This cover closes a servo's gear room, holds the shafts' upper ends and hangs the servo in a model car. Sizes in mm; X and Y from the mounting pattern's middle, Z from the servo's underside.

- Car: 4.4 rubber bushes on 48.5 x 10, seat at Z 18.2; body within 41 x 20.5, height 31.
- Middle case: plinth 38.58 x 18.18, Z 13.5 to 14.1; 1.7 tapping screws at (±17.8, ±7.6), tips at Z 19.6.
- Output at (-11, 0): 6 shaft; bearing 12 x 3 from Z 23.9, 244 N.
- Pins: 1.5 at (6.29, 4.06) and 1.2 at (5.04, -3.03), tops at Z 25.8; 1.5 at (-0.78, -3.06), top at Z 26.
- Bush: 3.03 at (-2.38, 3.48), Z 22.25 to 25.25; its 2 shaft ends at Z 26.4.
- Gears 1 to 3, on the pins in that order: wheels 9.1 across at Z 22.4 to 23.2, 9.3 at Z 23.8 to 24.7 and 9 at Z 22.4 to 23.6; gear tops at Z 24.7, 24.7 and 23.6. Gear 4, on the bush's shaft: wheel 10.2 across at Z 20 to 22.2.
- Stop: a 2.5 pin at Z 22, reaching 7.8 from the output, halts 95 degrees either side of -X with 360 N.
- Axles true to 0.02.
- 20,000 a year.

PA6-GF30, injection moulded and parted at the ears' underside, so the outside drafts 1 degree both ways from there. Register, bearing seat, bush seat, pin holes and the boss faces round them are milled afterwards in one set-up, because moulding scatter of about 0.1 mm would spoil axles that must be true to 0.02 and use up the gears' end float of 0.05. The register opens to 38.6 x 18.2, which leaves 0.02 on the plinth.

Side walls are about 1 mm and the raised roof 1.3. The ears are 2.5 thick, each with a sloping rib 1.2 wide and a blend at its root. Their holes are slotted to the tip. The mould's upper half forms the ribs and these holes, and straight sides 2.5 to 2.9 high would scuff as it lifts. So they draft 1 degree too, about 0.05 a side: the ribs thin upward from 1.2 to 1.1, and the holes widen upward from the bushes' 4.4 to 4.49.

The bearing is pressed into 11.97, in a boss with a 1.1 wall. Two lugs, 4 wide at the roof, join that boss to the side walls and take the stop pin. The one on +Y is cut back below Z 22.4 to clear gear 4's wheel, which leaves only 2.1 to 3.1 behind the pin. The struck face runs into the roof with R2.2 and into the wall with R1, to ease the stress where the lug bends. Screw pilots of 1.4 take each screw 5.5 mm deep, its point included.

The part in FreeCAD (millimetres):

```python
"""Top cover."""

import math
import FreeCAD as App
import Part
from FreeCAD import Vector

LENGTH, WIDTH, HEIGHT = 40.4, 20, 27.9
CORNER_R = 1.4
DRAFT = 1
ROOM_DRAFT = 0.6  # of the gear room's walls
UPPER_SEAM = 13.5
SCREW_X, SCREW_Y = 17.8, 7.6
SCREW_PILOT = 1.4
SCREW_BOSS_R, PILOT_TOP = 1.9, 22
LEAD_IN, SMALL_LEAD_IN, EDGE = 0.3, 0.2, 0.1  # chamfers
FIT, GAP = 0.1, 0.2  # play a side where mouldings locate, and where pieces only pass
SUNK = 0.1  # how far a boss or rib runs into the wall that carries it
PLINTH = 14.1
PLINTH_INSET = 0.9
PLINTH_R = 1.3
POST_R, RIB = 1.7, 1
EAR_UNDER, EAR_THICK, EAR_TIP, EAR_R = 18.2, 2.5, 27.2, 2
EAR_TIP_WIDTH = 19.2
MOUNT_X, MOUNT_Y, MOUNT_D, MOUNT_SLOT = 48.5, 10, 4.4, 2.6  # standard-size servo mount, 48.5 x 10
GUSSET, GUSSET_TOP, GUSSET_END = 1.2, 23.6, 25.8
SHOULDER, SHOULDER_R, NOSE_R = 25.3, 0.5, 1.5
EAR_BLEND, RAMP_BLEND = 0.5, 1
ROOF, ROOF_WIDTH, ROOF_SLOPE, ROOF_EDGE_R = 27.6, 17.2, 12, 0.6
RAMP_FOOT, RAMP_TOP = 16.2, 14.1
DOME_R, RING_R = 8.9, (7.6, 5.4)
LABEL_FROM, LABEL_TO, LABEL_WIDTH, LABEL_DEPTH = 1.6, 12, 12.8, 0.15
GATE_MARK_X, GATE_MARK_D, GATE_MARK_DEPTH = 3.4, 0.9, 0.25
SHAFT_HOLE = 6.3
SKIRT, SHOULDER_UNDER, CEILING = 1, 24.2, 26.3
ATTIC_SIDE, ATTIC_FROM, ATTIC_END, ATTIC_SLOPE = 8.1, -4.5, 14.6, 20  # room under the raised roof
SEAT_R = 7.1  # outside of the bearing seat
LUG_FROM, LUG_TO, LUG_WIDTH, LUG_LOW = 6.15, 9.5, 4, 20.2  # stop lugs, from the output's axis; the upper bearing passes between them
LUG_ROOF_R, LUG_WALL_R = 2.2, 1  # roots of each lug's struck face, above the stop pin and beyond its end
PRESSURE_ANGLE = 20
MODULE = 0.3  # the finest hob; all five meshes share it
PINIONS = [(10, 0.35), (19, 0), (10, 0.45), (12, 0.5), (10, 0.4)]  # teeth and profile shift
WHEELS = [(29, -0.35), (29, 0), (28, 0), (32, 0), (52, -0.4)]
MOTOR_X, OUTPUT_X = 10.5, -11
GEAR_1_ANGLE, GEAR_2_ANGLE, GEAR_4_ANGLE = 136, 260, 22  # seen from the motor, from gear 1 and from the output
END_FLOAT = 0.05  # at each end of a gear, between milled faces
PRESS = 0.03
STAGES = {
    1: dict(high=24.7, wheel_high=23.2, pin=1.5, pin_length=5, pin_foot=20.8),  # its wheel is at the lower end, the others' at the upper
    2: dict(high=24.7, wheel_high=24.7, pin=1.2, pin_length=5, pin_foot=20.8),
    3: dict(high=23.6, wheel_high=23.6, pin=1.5, pin_length=10, pin_foot=16),
    4: dict(high=22.2, wheel_high=22.2, pin=2, pin_length=14.6, pin_foot=11.8),
}
ON_PINS = (1, 2, 3)  # pinion 4 is too small for a bore: it is cut on its own pin, which turns in two bushes
BUSH_D = 3
BUSH_LENGTH = 3
BUSH_BOSS_R = 2.4
PIN_BOSS_WALL, PIN_HEADROOM = 0.8, 0.15
COLLAR_TOP = 23.8
UPPER_D, UPPER_WIDTH = 12, 3  # upper bearing, MR126
SHOULDER_LAND, RELIEF = 0.7, 0.2  # keep each shoulder on one ring
STOP_D = 2.5
STOP_Z = 22
STOP = 95
LEAN = math.tan(math.radians(DRAFT))
PRESSURE = math.radians(PRESSURE_ANGLE)
EAR_TOP = EAR_UNDER + EAR_THICK
COVER_SEAT = UPPER_D - PRESS
COVER_RELIEF_D = UPPER_D - 2 * SHOULDER_LAND
SEAT_TOP = COLLAR_TOP + 2 * END_FLOAT + UPPER_WIDTH
UPPER_BUSH = STAGES[4]["high"] + END_FLOAT
CASE_SCREWS = [(sx * SCREW_X, sy * SCREW_Y) for sx in (-1, 1) for sy in (-1, 1)]
ORIGIN, X_AXIS, Y_AXIS, Z_AXIS = Vector(0, 0, 0), Vector(1, 0, 0), Vector(0, 1, 0), Vector(0, 0, 1)


def polar(radius, angle, about=(0, 0)):
    return about[0] + radius * math.cos(math.radians(angle)), about[1] + radius * math.sin(math.radians(angle))


def heading(a, b):
    return math.degrees(math.atan2(b[1] - a[1], b[0] - a[0]))


def between(a, to_a, b, to_b):
    """The point at those distances from a and b, on the left of the way from a to b."""
    span = math.dist(a, b)
    return polar(to_a, heading(a, b) + math.degrees(math.acos((to_a**2 + span**2 - to_b**2) / (2 * to_a * span))), a)


def involute(angle):
    return math.tan(angle) - angle


def centre_distance(pinion, wheel):
    """Of two shifted gears, by their working pressure angle."""
    teeth, working = pinion[0] + wheel[0], PRESSURE
    wanted = involute(PRESSURE) + 2 * math.tan(PRESSURE) * (pinion[1] + wheel[1]) / teeth
    for _ in range(5):
        working += (wanted - involute(working)) / math.tan(working) ** 2
    return MODULE * teeth / 2 * math.cos(PRESSURE) / math.cos(working)


CENTRES = [centre_distance(p, w) for p, w in zip(PINIONS, WHEELS)]
AXLES = {0: (MOTOR_X, 0), 5: (OUTPUT_X, 0)}
AXLES[1] = polar(CENTRES[0], GEAR_1_ANGLE, AXLES[0])
AXLES[2] = polar(CENTRES[1], GEAR_2_ANGLE, AXLES[1])
AXLES[4] = polar(CENTRES[4], GEAR_4_ANGLE, AXLES[5])
AXLES[3] = between(AXLES[2], CENTRES[2], AXLES[4], CENTRES[3])
OUTPUT_AT = AXLES[5]


def tip_d(gear):
    teeth, shift = gear
    return MODULE * (teeth + 2 + 2 * shift)


def rectangle(x1, x2, y1, y2, radius=0):
    """Its (x, y, radius) corners, anticlockwise."""
    return [(x1, y1, radius), (x2, y1, radius), (x2, y2, radius), (x1, y2, radius)]


def bends(corners, z, inset=0):
    """Start, middle, end, centre and turn of the arc at each corner of an outline, moved inward by the inset."""
    points = [Vector(x, y, z) for x, y, _ in corners]
    ways = [(b - a).normalize() for a, b in zip(points, points[1:] + points[:1])]
    found = []
    for i, point in enumerate(points):
        before, after, radius = ways[i - 1], ways[i], corners[i][2]
        turn = math.atan2(before.cross(after).z, before.dot(after))
        corner = point + Vector(-before.y - after.y, before.x + after.x, 0) * (inset / (1 + before.dot(after)))
        if radius:
            radius -= math.copysign(1, turn) * inset
        run = radius * math.tan(abs(turn) / 2)
        to_centre = radius / math.cos(turn / 2)
        inward = (after - before).normalize()
        found.append((corner - before * run, corner + inward * (to_centre - radius), corner + after * run,
                      corner + inward * to_centre, math.degrees(turn)))
    return found


def drafted(corners, start, end, draft=DRAFT):
    """A prism on (x, y, radius) corners, given anticlockwise, whose walls lean inward from the start height to the end."""
    inset = abs(end - start) * math.tan(math.radians(draft))
    foot, top = bends(corners, start), bends(corners, end, inset)
    faces = []
    for level in (foot, top):
        edges = []
        for i, (first, middle, last, _, _) in enumerate(level):
            edges.append(Part.makeLine(level[i - 1][2], first))
            if corners[i][2]:
                edges.append(Part.Arc(first, middle, last).toShape())
        faces.append(Part.Face(Part.Wire(edges)))
    for i, (_, _, radius) in enumerate(corners):
        a, b, c, d = foot[i - 1][2], foot[i][0], top[i][0], top[i - 1][2]
        faces.append(Part.Face(Part.makePolygon([a, b, c, d, a])))
        if radius:
            centre, turn = foot[i][3:]
            faces.append(Part.makeLine(b, c).revolve(centre, Vector(0, 0, turn), abs(turn)))
    return Part.Solid(Part.Shell(faces))


def upper_body():
    """The cover above the ears' underside, with its shoulder rounded."""
    x, y = LENGTH / 2 - CORNER_R, WIDTH / 2 - CORNER_R
    level = SHOULDER - SHOULDER_R
    ring = CORNER_R - (level - EAR_UNDER) * LEAN - SHOULDER_R / math.cos(math.radians(DRAFT))
    a, b, c, middle, d, e = [
        Vector(x + r, y, z)
        for r, z in (
            (0, EAR_UNDER),
            (CORNER_R, EAR_UNDER),
            polar(SHOULDER_R, DRAFT, (ring, level)),
            polar(SHOULDER_R, 45 + DRAFT / 2, (ring, level)),
            (ring, SHOULDER),
            (0, SHOULDER),
        )
    ]
    section = Part.Face(Part.Wire([Part.makeLine(a, b), Part.makeLine(b, c), Part.Arc(c, middle, d).toShape(),
                                   Part.makeLine(d, e), Part.makeLine(e, a)]))
    end = section.extrude(Vector(0, -2 * y, 0))
    corner = section.revolve(a, Z_AXIS, 90)
    side = section.rotated(a, Z_AXIS, 90).extrude(Vector(-2 * x, 0, 0))
    half = [end, corner, side, corner.mirror(ORIGIN, X_AXIS)]
    core = Part.makeBox(2 * x, 2 * y, SHOULDER - EAR_UNDER, Vector(-x, -y, EAR_UNDER))
    return core.fuse(half + [piece.rotated(ORIGIN, Z_AXIS, 180) for piece in half]).removeSplitter()


def room():
    """The outline of the inside, with a screw boss standing in each corner."""
    x, y = LENGTH / 2 - SKIRT, WIDTH / 2 - SKIRT
    bx, by, r = SCREW_X - SCREW_BOSS_R, SCREW_Y - SCREW_BOSS_R, SCREW_BOSS_R
    return [(x, -by, 0), (x, by, 0), (bx, by, r), (bx, y, 0), (-bx, y, 0), (-bx, by, r),
            (-x, by, 0), (-x, -by, 0), (-bx, -by, r), (-bx, -y, 0), (bx, -y, 0), (bx, -by, r)]


def stud(at, radius, tip, root):
    """A drafted round boss or core pin, of that radius at its tip."""
    length = abs(tip - root)
    return Part.makeCone(radius + length * LEAN, radius, length, Vector(*at, root), Vector(0, 0, tip - root))


def bore(at, d, mouth, floor, lead_in=0):
    """A straight hole from its mouth to its floor, with a chamfer at the mouth."""
    way = math.copysign(1, floor - mouth)
    hole = Part.makeCylinder(d / 2, abs(floor - mouth) - lead_in, Vector(*at, mouth + way * lead_in), Vector(0, 0, way))
    if lead_in:
        hole = hole.fuse(Part.makeCone(d / 2 + lead_in, d / 2, lead_in, Vector(*at, mouth), Vector(0, 0, way)))
    return hole


def pin_boss_r(n):
    return STAGES[n]["pin"] / 2 + PIN_BOSS_WALL


def pin_top(n):
    return STAGES[n]["pin_foot"] + STAGES[n]["pin_length"]


def wheel_room(n, top, root):
    """What the wheel of gear n needs round it, with draft."""
    return stud(AXLES[n], tip_d(WHEELS[n - 1]) / 2 + GAP, top, root)


def cove(corner, rise, radius, width):
    """A blend across the case, in the corner (x, z) between a level face and one that climbs from it at the angle `rise` from +X."""
    half = math.radians(rise / 2)
    along = radius / math.tan(half)
    foot, crest, sunk, middle = [
        Vector(x, -width / 2, z)
        for x, z in (
            polar(along, 0, corner),
            polar(along, rise, corner),
            polar(-SUNK, rise / 2, corner),
            polar(radius / math.sin(half) - radius, rise / 2, corner),
        )
    ]
    edges = [Part.makeLine(crest, sunk), Part.makeLine(sunk, foot), Part.Arc(foot, middle, crest).toShape()]
    return Part.Face(Part.Wire(edges)).extrude(Vector(0, width, 0))


def raised_roof():
    """The top cover's gear roof with its ramp, and the dome round the output."""
    rise = ROOF - SHOULDER
    slope = rise * math.tan(math.radians(ROOF_SLOPE))
    side = ROOF_WIDTH / 2
    roof = Part.makeWedge(OUTPUT_X, SHOULDER, -side, -side + slope, OUTPUT_X,
                          RAMP_FOOT, ROOF, side, side - slope, RAMP_TOP).rotated(ORIGIN, X_AXIS, 90)
    roof = roof.makeFillet(ROOF_EDGE_R, [e for e in roof.Edges if e.CenterOfMass.z > SHOULDER + EDGE and e.CenterOfMass.x > OUTPUT_X + EDGE])
    dome = Part.makeCone(DOME_R, DOME_R - slope * (1 + SHOULDER_R / rise), rise + SHOULDER_R, Vector(*OUTPUT_AT, SHOULDER - SHOULDER_R))
    dome = dome.makeFillet(ROOF_EDGE_R, [e for e in dome.Edges if e.CenterOfMass.z > ROOF - EDGE])
    return [roof, dome]


def attic():
    """The room under the raised roof."""
    return drafted(rectangle(ATTIC_FROM, ATTIC_END, -ATTIC_SIDE, ATTIC_SIDE), SHOULDER_UNDER, CEILING, ATTIC_SLOPE)


def stop_lugs():
    """Two blocks between the bearing seat and the side walls. The stop pin lies flat against each, between the blends at its roots."""
    face = STOP_D / 2 + (STOP_Z - LUG_LOW) * LEAN
    root = face - (SHOULDER_UNDER - LUG_LOW) * LEAN
    at_stop = App.Placement(Vector(*OUTPUT_AT, 0), App.Rotation(Z_AXIS, 180 - STOP))
    wall, left = WIDTH / 2 - SKIRT, OUTPUT_X + face - LUG_WIDTH / 2
    a, b, c, d = [
        at_stop.multVec(Vector(x, y, 0))
        for x, y in ((LUG_FROM, -face), (LUG_TO, -face), (LUG_TO, -face - LUG_WIDTH), (LUG_FROM, -face - LUG_WIDTH))
    ]
    on_wall = a + (b - a) * ((wall - a.y) / (b.y - a.y))
    foot = [(left, wall, 0), (on_wall.x, wall, LUG_WALL_R), (a.x, a.y, 0), (d.x, d.y, 0), (c.x, c.y, 0),
            (c.x, wall + SKIRT / 2, 0), (left, wall + SKIRT / 2, 0)]
    lug = drafted(foot, LUG_LOW, SHOULDER_UNDER + SUNK, -DRAFT)
    at_root = at_stop * App.Placement(Vector((LUG_FROM + LUG_TO) / 2, -root, SHOULDER_UNDER),
                                      App.Rotation(X_AXIS, 180) * App.Rotation(Z_AXIS, -90))
    blend = cove((0, 0), 90 + DRAFT, LUG_ROOF_R, LUG_TO - LUG_FROM).transformed(at_root.toMatrix())
    lug = lug.fuse(blend).removeSplitter()
    lugs = lug.fuse(lug.mirror(ORIGIN, Y_AXIS))
    lugs = lugs.cut(stud(OUTPUT_AT, COVER_SEAT / 2 + LEAD_IN, COLLAR_TOP, LUG_LOW))
    return lugs.cut(wheel_room(4, STAGES[4]["wheel_high"] + GAP, LUG_LOW))


def bush_boss():
    """The top cover's boss for the upper bush, ribbed to the wall and cut back to clear wheel 3."""
    low = UPPER_BUSH + GAP
    x, y = AXLES[4]
    boss = stud(AXLES[4], BUSH_BOSS_R, low, CEILING + SUNK)
    for root, tip, reach in ((SHOULDER_UNDER + SUNK, low + GAP, WIDTH / 2 - SKIRT + SUNK), (CEILING + SUNK, SHOULDER_UNDER, ATTIC_SIDE + SUNK)):
        boss = boss.fuse(drafted(rectangle(x - RIB / 2, x + RIB / 2, y, reach), tip, root, -DRAFT)).removeSplitter()
    return boss.cut(wheel_room(3, STAGES[3]["wheel_high"] + GAP, low))


# Outside: the mould parts at the ears' underside
cover = upper_body()
nose = LENGTH / 2 - (SHOULDER - NOSE_R - EAR_UNDER) * LEAN + FIT / 2
nose_at = Vector(nose - NOSE_R, -WIDTH, SHOULDER + FIT / 2 - NOSE_R)
cover = cover.cut(Part.makeBox(2 * NOSE_R, 2 * WIDTH, 2 * NOSE_R, nose_at).cut(Part.makeCylinder(NOSE_R, 2 * WIDTH, nose_at, Y_AXIS)))
cover_plan = rectangle(-LENGTH / 2, LENGTH / 2, -WIDTH / 2, WIDTH / 2, CORNER_R)
cover = cover.fuse(drafted(cover_plan, EAR_UNDER, UPPER_SEAM)).removeSplitter()
cover = cover.fuse(raised_roof()).removeSplitter()
cover = cover.fuse(cove((RAMP_FOOT, SHOULDER), heading((RAMP_FOOT, SHOULDER), (RAMP_TOP, ROOF)), RAMP_BLEND, ROOF_WIDTH - 2 * ROOF_EDGE_R)).removeSplitter()
for k, radius in enumerate(RING_R, 1):
    cover = cover.fuse(Part.makeCylinder(radius, k * (HEIGHT - ROOF) / len(RING_R), Vector(*OUTPUT_AT, ROOF))).removeSplitter()
cover = cover.cut(Part.makeBox(LABEL_TO - LABEL_FROM, LABEL_WIDTH, LABEL_DEPTH, Vector(LABEL_FROM, -LABEL_WIDTH / 2, ROOF - LABEL_DEPTH)))
cover = cover.cut(bore((GATE_MARK_X, 0), GATE_MARK_D, ROOF - LABEL_DEPTH, ROOF - LABEL_DEPTH - GATE_MARK_DEPTH, SMALL_LEAD_IN))

# Mounting ears with their gussets and open holes
root = LENGTH / 2 - CORNER_R
ears = [(-EAR_TIP, -EAR_TIP_WIDTH / 2, EAR_R), (-root, -WIDTH / 2, 0), (root, -WIDTH / 2, 0), (EAR_TIP, -EAR_TIP_WIDTH / 2, EAR_R),
        (EAR_TIP, EAR_TIP_WIDTH / 2, EAR_R), (root, WIDTH / 2, 0), (-root, WIDTH / 2, 0), (-EAR_TIP, EAR_TIP_WIDTH / 2, EAR_R)]
cover = cover.fuse(drafted(ears, EAR_UNDER, EAR_TOP)).removeSplitter()
wall = LENGTH / 2 - (GUSSET_TOP - EAR_UNDER) * LEAN - SUNK
side = [(-GUSSET_END, EAR_TOP), (GUSSET_END, EAR_TOP), (wall, GUSSET_TOP), (-wall, GUSSET_TOP), (-GUSSET_END, EAR_TOP)]
gussets = Part.Face(Part.makePolygon([Vector(x, -GUSSET, z) for x, z in side])).extrude(Vector(0, 2 * GUSSET, 0))
gussets = gussets.common(drafted(rectangle(-LENGTH, LENGTH, -GUSSET / 2, GUSSET / 2), EAR_TOP, GUSSET_TOP))  # drafts the flanks
cover = cover.fuse(gussets).removeSplitter()
blend = cove((LENGTH / 2 - EAR_THICK * LEAN, EAR_TOP), 90 + DRAFT, EAR_BLEND, WIDTH - 2 * CORNER_R)
cover = cover.fuse([blend, blend.rotated(ORIGIN, Z_AXIS, 180)]).removeSplitter()
# holes and slots widen upward, the way the mould's upper half lifts
for sx in (-1, 1):
    for sy in (-1, 1):
        x, y = sx * MOUNT_X / 2, sy * MOUNT_Y / 2
        cover = cover.cut(stud((x, y), MOUNT_D / 2, EAR_UNDER, EAR_TOP))
        middle = x + sx * MOUNT_D / 2
        slot = rectangle(middle - MOUNT_D / 2, middle + MOUNT_D / 2, y - MOUNT_SLOT / 2, y + MOUNT_SLOT / 2)
        cover = cover.cut(drafted(slot, EAR_UNDER, EAR_TOP, -DRAFT))

# Inside: the step over the plinth, the gear room and the room under the roof
x, y = LENGTH / 2 - PLINTH_INSET, WIDTH / 2 - PLINTH_INSET
cover = cover.cut(drafted(rectangle(-x, x, -y, y, PLINTH_R), UPPER_SEAM, PLINTH, 0))
cover = cover.cut(drafted(room(), PLINTH, SHOULDER_UNDER, ROOM_DRAFT))
cover = cover.cut(attic()).removeSplitter()

# Stop lugs and bearing seat
cover = cover.fuse(stop_lugs()).removeSplitter()
cover = cover.fuse(stud(OUTPUT_AT, SEAT_R, COLLAR_TOP, CEILING + SUNK)).removeSplitter()
cover = cover.cut(bore(OUTPUT_AT, COVER_SEAT, COLLAR_TOP, SEAT_TOP, LEAD_IN))
cover = cover.cut(bore(OUTPUT_AT, COVER_RELIEF_D, SEAT_TOP, SEAT_TOP + RELIEF))
cover = cover.cut(bore(OUTPUT_AT, SHAFT_HOLE, SEAT_TOP, HEIGHT))

# Seat of the upper bush, and pin bosses; that of gear 3 is cut back to clear wheel 2
cover = cover.fuse(bush_boss()).removeSplitter()
cover = cover.cut(bore(AXLES[4], BUSH_D, UPPER_BUSH + GAP, UPPER_BUSH + BUSH_LENGTH, SMALL_LEAD_IN))
cover = cover.cut(bore(AXLES[4], STAGES[4]["pin"] + 2 * GAP, UPPER_BUSH + BUSH_LENGTH, pin_top(4) + GAP))
for n in ON_PINS:
    cover = cover.fuse(stud(AXLES[n], pin_boss_r(n), STAGES[n]["high"] + END_FLOAT, CEILING + SUNK)).removeSplitter()
clearance = Part.makeBox(POST_R, 2 * POST_R, STAGES[2]["high"] + GAP - STAGES[3]["high"], Vector(0, -POST_R, 0))
at_post = App.Placement(Vector(*AXLES[3], STAGES[3]["high"]), App.Rotation(Z_AXIS, heading(AXLES[3], AXLES[2])))
cover = cover.cut(clearance.transformed(at_post.toMatrix()))
for n in ON_PINS:
    cover = cover.cut(bore(AXLES[n], STAGES[n]["pin"], STAGES[n]["high"] + END_FLOAT, pin_top(n) + PIN_HEADROOM, SMALL_LEAD_IN))
for at in CASE_SCREWS:
    cover = cover.cut(bore(at, SCREW_PILOT, PLINTH, PILOT_TOP, LEAD_IN))

result = cover.removeSplitter()
Part.show(result)
```
